Users work a transfer switch panel with its door shut; only a key holder opens it. x runs right from the centre line, y up from the bottom edge, depth back from the outer face.

- The body behind is 400 x 600 mm, its front 22 mm deep. Its sealing lip ends 4.5 mm deep and needs 3 mm for a foam bead.
- The hinge axis is at x = 193.35, 10.5 mm deep. Two 25 mm hinge eyes, 10.3 mm in diameter, join the door at y = 61 and 538.5.
- The fixed hinge leaves run inward from the axis, their backs 7.95 mm deep. The door must open at least 120° before it meets them.
- Two M20 locks with upright flats 18 mm apart sit at x = -157, y = 68 and 532. They mustn't turn.
- The controller's case, 220 x 160 mm, passes through at (0, 475); its frame covers 250 x 182 mm.
- A warning sign has three 2.5 mm rivets, 48 mm from (0, 135): one straight above, the others 120° to either side of it.
- The controller works at 400 V, so the door needs an earth: an M6 weld stud inside, at (150, 75). Another at (101, 319) holds the cable's clip.
- IP54; 1,000 a year, no dedicated tooling.

At 1,000 a year without a cabinet-sized tool, the door is a folded tray: 1.5 mm DC01, laser cut, bent on four edges, and powder coated once the hinge eyes and both studs are welded on, with the studs masked.

It covers the body's full 400 x 600 mm. With 1.5 mm sheet its inside lies 3 mm in front of the sealing lip, as the bead needs. The edges stiffen the sheet and give the hinge eyes a face to weld to. They are 18.5 mm deep, which leaves 3.5 mm to the body's front. On opening, the hinge-side edge swings behind the fixed leaves and meets them at 138°, beyond the 120° asked. The corners close to a 0.2 mm gap, but for a 3 mm square relief where the bends meet.

The lock holes are 20.3 mm round with flats 18.3 mm apart, so a lock can't turn with its key. The controller's opening is 222 x 162 mm: 1 mm of play all round, and the frame still covers 14 mm of sheet at the sides and 10 mm above and below.

CAD program (FreeCAD, mm):

```python
"""Door, seen from the front: x and y run from its middle, z out from the cabinet's back. Its outer face is at z = 200."""

import FreeCAD as App
import Part
from FreeCAD import Vector

WIDTH, HEIGHT, DEPTH = 400, 600, 200
SHEET = 1.5  # also the inside radius of its bends
DOOR_EDGE = 18.5
CORNER_GAP = 0.2
DOOR_INSIDE = DEPTH - SHEET
SIGN_Y = 135
SIGN_RIVET_R = 48
LOCK_X, LOCK_YS = -157, (532, 68)
LOCK_THREAD = 20
LOCK_FLATS = 18
CONTROLLER_Y = 475
CUTOUT = (222, 162, 2)


def pad(w, h, start, end, at=(0, 0)):
    """Box from start to end in z, centred at a place in x and y."""
    return Part.makeBox(w, h, end - start, Vector(at[0] - w / 2, at[1] - h / 2, start))


def rounded(width, length, top, radius):
    """Block from the door's edge up to top, with its two top edges along y rounded."""
    block = pad(width, length, edge, top)
    sides = [e for e in block.Edges
             if e.CenterOfMass.z > top - 0.01 and abs(e.CenterOfMass.x) > width / 2 - 0.01]
    return block.makeFillet(radius, sides)


def folded(width, length):
    """Sheet along y that is bent down at both sides, with an inside radius of SHEET."""
    inside = rounded(width - 2 * SHEET, length, DOOR_INSIDE, SHEET)
    return rounded(width, length, DEPTH, bend).cut(inside)


edge, bend = DEPTH - DOOR_EDGE, 2 * SHEET
x, y = (WIDTH - SHEET) / 2, (HEIGHT - SHEET) / 2

parts = [
    folded(WIDTH, HEIGHT - 2 * bend),
    folded(HEIGHT, WIDTH - 2 * bend).rotated(Vector(0, 0, 0), Vector(0, 0, 1), 90),
]
for side in (-1, 1):
    parts.append(pad(SHEET, HEIGHT - bend - 2 * CORNER_GAP, edge, DEPTH - bend, (side * x, 0)))
    parts.append(pad(WIDTH, SHEET, edge, DEPTH - bend, (0, side * y)))
door = parts[0].multiFuse(parts[1:]).removeSplitter()

# Heights of the holes are measured from the bottom of the door
bottom = -HEIGHT / 2
holes = []
for lock_y in LOCK_YS:
    at = (LOCK_X, bottom + lock_y)
    thread = Part.makeCylinder(LOCK_THREAD / 2 + 0.15, SHEET, Vector(*at, DOOR_INSIDE))
    holes.append(thread.common(pad(LOCK_FLATS + 0.3, 2 * LOCK_THREAD, DOOR_INSIDE, DEPTH, at)))

w, h, r = CUTOUT
cutout = pad(w, h, DOOR_INSIDE, DEPTH, (0, bottom + CONTROLLER_Y))
holes.append(cutout.makeFillet(r, [e for e in cutout.Edges if e.Length < 2 * SHEET]))

sign = Vector(0, bottom + SIGN_Y, DOOR_INSIDE)
for angle in (90, 210, 330):
    offset = App.Rotation(Vector(0, 0, 1), angle).multVec(Vector(SIGN_RIVET_R, 0, 0))
    holes.append(Part.makeCylinder(1.3, SHEET, sign + offset))

result = door.cut(holes)
Part.show(result)
```
